Under the front bumper of a toy robot we want something that looks like a ribbed cable roller. It is decoration and needn't turn.

It sits on a wall 1.5 mm thick that leans 10 degrees, its top forward, between two cheeks 10.5 mm apart at the wall and 10.6 mm at the axis named below. The cheeks are rounded to 4 mm about a cross axis that lies 1.5 mm in front of the wall's outer face; take that axis as datum. The bumper's underside is 4 mm above it. Two 2.1 mm holes run straight back through the wall at the axis's height, 2.6 mm to either side of the middle.

Small fingers will pick at it, and it may not come off in a parcel or in play, so leave them nothing to grip. 100,000 a year.

A fixed ornament needs a good surface and a sure bond, so it is moulded in ABS and glued to the wall.

The drum is 3.4 mm in radius, 0.6 mm below the cheeks' rim, which leaves no edge to pull at its ends. Underneath, a full round would leave a hold: behind its lowest line it would curve up 0.6 mm to the wall, and a fingernail could hook in there. So behind the axis the drum runs straight back to the wall, about 2 mm at the underside, with only 1 degree of draft, and rises there by less than 0.05 mm. Six rounded ribs at 1.7 mm pitch run round it and on to the wall. The back is cut off along the wall's 10-degree slope, so it lies flat on its glue face.

Two 2 mm pegs enter the holes, set its place and add glue area. They stand about 2 mm out of the back, enough to pass through the wall. A pocket between them thins the middle to 2.2 mm, against sink marks. If it were only 2.4 mm wide, the drum would stay solid on either side of it, 4 mm wide and up to 4.9 mm deep, and would sink there. So the pocket is 5.2 mm wide and the pegs rise from its floor, half sunk in its sides, which leaves nothing thicker than about 3 mm. It is 3 mm high: that gives the mould 0.5 mm of steel above and below each peg, and leaves at least 0.8 mm of plastic under the grooves between the ribs.

The mould parts through the drum's axis. The ribs lie square to that axis, so they release without slides. The ends slope away from the axis by about 3 degrees in front and 1 degree behind for the same reason, and still fill the gap between the cheeks. At the axis the drum is 10.3 mm long, which leaves about 0.3 mm of play in all. With 10.5 mm it would be less than 0.1 mm, which moulding tolerance can use up.

The model, in build123d:

```python
"""Roller. The ribbed roller under the bumper: a half drum that runs straight back to the wall, with a pocket in its back, on two pegs.

Drawn in its place on the robot: the front is -y, z is up, and the datum axis runs along x at y = -31.2, z = 90.8.
CROTCH is the body whose front wall the roller sits on.
"""

from build123d import *

X = Vector(1, 0, 0)
Y = Vector(0, 1, 0)
DRAFT = 0.0175  # 1 degree
CROTCH_X, CROTCH_BACK = 10.1, 30.2
CROTCH = dict(about=(0, 0, 92), front=[(0, 80.6), (CROTCH_X, 80.6), (CROTCH_X, 108), (0, 108)], side=[(-31, 98), (-28, 81), (12, 80.4), (CROTCH_BACK, 85), (CROTCH_BACK, 108)])
ROLLER, ROLLER_R, ROLLER_W, ROLLER_RIBS = (-31.2, 90.8), 3.4, 10.2, 6


def cut(*tools):
    add(list(tools), mode=Mode.SUBTRACT)


def on_x(point, x=0):
    return Vector(x, *point)


def plane_of(points, about):
    """The plane through three points, facing away from about."""
    a, b, c = map(Vector, points)
    normal = (b - a).cross(c - a).normalized()
    return Plane(a, z_dir=normal if normal.dot(a - Vector(about)) > 0 else -normal)


def block(x, y, z):
    """A box between two values along each axis."""
    (x0, x1), (y0, y1), (z0, z1) = sorted(x), sorted(y), sorted(z)
    return Solid.make_box(x1 - x0, y1 - y0, z1 - z0, Plane((x0, y0, z0)))


def rod(a, b, d, d_end=None):
    """A cylinder or cone from a to b."""
    a, b = Vector(a), Vector(b)
    plane = Plane(a, z_dir=b - a)
    return Solid.make_cylinder(d / 2, (b - a).length, plane) if d_end in (None, d) else Solid.make_cone(d / 2, d_end / 2, (b - a).length, plane)


def twins(*solids):
    return [*solids, *[s.mirror(Plane.YZ) for s in solids]]


y, z = ROLLER
half = ROLLER_W / 2 - 0.1  # leaves play between the cheeks
pitch = 2 * half / ROLLER_RIBS
face = plane_of([on_x(p, x) for p, x in zip([*CROTCH["side"][:2], CROTCH["side"][0]], (0, 0, 1))], CROTCH["about"])
with BuildPart() as roller:
    # The front half is turned about the axis, from the top down
    with BuildSketch(Plane((0, y, z), x_dir=X, z_dir=-Y)):
        with BuildLine():
            for k in range(ROLLER_RIBS):
                x = k * pitch - half
                ThreePointArc((x, ROLLER_R - 0.65), (x + pitch / 2, ROLLER_R), (x + pitch, ROLLER_R - 0.65))
            Polyline((half, ROLLER_R - 0.65), (half + 0.15, 0), (-half - 0.15, 0), (-half, ROLLER_R - 0.65))
        make_face()
    revolve(axis=Axis((0, y, z), X), revolution_arc=180)
    # Behind the axis its section runs straight back, so that no fingernail can hook in underneath
    for back in (0, 3):
        end, low = half - back * DRAFT, ROLLER_R - 0.65 - back * DRAFT
        with BuildSketch(Plane((0, y + back, z), x_dir=X, z_dir=-Y)):
            with BuildLine():
                for s in (1, -1):
                    for k in range(ROLLER_RIBS):
                        x = k * pitch - half
                        ThreePointArc((max(x, -end), s * low), (x + pitch / 2, s * (low + 0.65)), (min(x + pitch, end), s * low))
                    Polyline((s * end, low), (s * (end + 0.15), 0), (s * end, -low))
            make_face()
    loft(ruled=True)
    split(bisect_by=face, keep=Keep.TOP)
    # The pocket reaches to the middle of the pegs, which rise from its floor
    cut(block((-2.6, 2.6), (y - 1.2, y + 4), (z - 1.5, z + 1.5)))
    add(twins(rod((2.6, y - 1.4, z), (2.6, y + 3.6, z), 2)))

result = roller.part
```
